- First gear of a robot's wrist drive, fixed on a servo motor's shaft.
- Datum: the motor's flange face, z = 0, shaft toward +z.
- Shaft: 24 mm diameter, shoulder at z = 9, end at 36. Key 8 × 7 × 22, standing 3 mm proud. M8 thread in the shaft's end.
- Mating wheel: module 2, 60 teeth, 20°, centre distance 100 mm, face from z = 53 to 70.
- Retaining washer: 32 mm diameter, 3 thick, under an M8 cap screw.
- Room: 101 mm bore, 80 deep. The pinion goes in with the motor.
- Torque: 31 N m at peak, reversing; 3,650 rpm. Greased.
- Yearly need: 1,500.

The centre distance leaves 40 teeth for the pinion, 84 mm over the tips, which passes through the 101 mm room. The wheel lies well beyond the shaft's end, so a 40 mm hub carries the teeth out to z = 52 to 70. That face covers the wheel's, with 1 mm over at the near side.

The 24 mm bore seats on the shaft from its shoulder to its end. At z = 58 it widens to 33, where the washer bears. The screw head stays inside this recess, so nothing stands beyond the teeth. At the keyway's corners 4.2 mm of hub remains.

At 31 N m the tooth force is 775 N, about 60 MPa at the root. Hardened 16MnCr5 is chosen for wear at this speed. The blank is turned, hobbed and broached, then hardened and ground in its bore.

CAD program (CadQuery, mm):

```python
"""J5 pinion."""

from math import acos, cos, degrees, pi, radians, sin, tan
import cadquery as cq

LEAD_IN = 0.8
KEY = {24: (8, 7, 4)}  # DIN 6885 by shaft: width, height, seat
MODULE, BACKLASH = 2, 0.1


def polar(r, angle):
    return r * cos(radians(angle)), r * sin(radians(angle))


def stepped(*steps, lead=LEAD_IN):
    """The profile of a shaft or, with a negative lead, a bore: z, d, z, d, ... z, with a lead-in at both ends."""
    points = [(d / 2, z) for k, d in enumerate(steps[1::2]) for z in (steps[2 * k], steps[2 * k + 2])]
    (r0, z0), (r1, z1) = points[0], points[-1]
    return [(r0 - lead, z0), (r0, z0 + abs(lead)), *points[1:-1], (r1, z1 - abs(lead)), (r1 - lead, z1)]


def keyway_top(d):
    return d / 2 + KEY[d][1] - KEY[d][2] + 0.3


def tooth_flank(module, teeth, backlash):
    """(radius, half angle of the tooth) at the root and at the start, middle and tip of a 20 degree involute."""
    pitch = module * teeth / 2
    base, root, tip = pitch * cos(radians(20)), pitch - 1.25 * module, pitch + module
    involute = lambda r: tan(acos(base / r)) - acos(base / r)
    half = lambda r: degrees((pi * module / 2 - backlash) / 2 / pitch + involute(pitch) - involute(max(r, base)))
    start = max(base, root)
    return [(r, half(r)) for r in (root, start, (3 * start + 2 * tip) / 5, tip)]


def toothed(sketch, teeth):
    """Draw the section of a spur gear, with a tooth on +x."""
    flank = tooth_flank(MODULE, teeth, BACKLASH)
    for k in range(teeth):
        a = 360 * k / teeth
        rise, fall = [polar(r, a - h) for r, h in flank], [polar(r, a + h) for r, h in flank]
        sketch = sketch.lineTo(*rise[0]) if k else sketch.moveTo(*rise[0])
        sketch = (
            sketch.lineTo(*rise[1])
            .threePointArc(rise[2], rise[3])
            .lineTo(*fall[3])
            .threePointArc(fall[2], fall[1])
            .lineTo(*fall[0])
        )
    return sketch.close()


def tip_d(teeth):
    return MODULE * (teeth + 2)


SHAFT_SHOULDER = 9
PINION_FLOOR = 58  # the end screw's washer bears here
teeth, shaft, hub = 40, 24, 40
z0, z1 = 52, 70

outside = stepped(SHAFT_SHOULDER, hub, z0, tip_d(teeth), z1)
inside = stepped(SHAFT_SHOULDER, shaft, PINION_FLOOR, shaft + 9, z1, lead=-LEAD_IN)
spur = cq.Workplane("XZ").polyline(outside + inside[::-1]).close().revolve(360, (0, 0), (0, 1))

tooth_gaps = toothed(
    cq.Workplane("XY").workplane(offset=z0).circle(tip_d(teeth) / 2 + 1), teeth
).extrude(z1 - z0)

keyway = (
    cq.Workplane("XY")
    .box(keyway_top(shaft), KEY[shaft][0], z1 - SHAFT_SHOULDER, centered=(False, True, False))
    .translate((0, 0, SHAFT_SHOULDER))
)

result = spur.cut(tooth_gaps).cut(keyway)
```
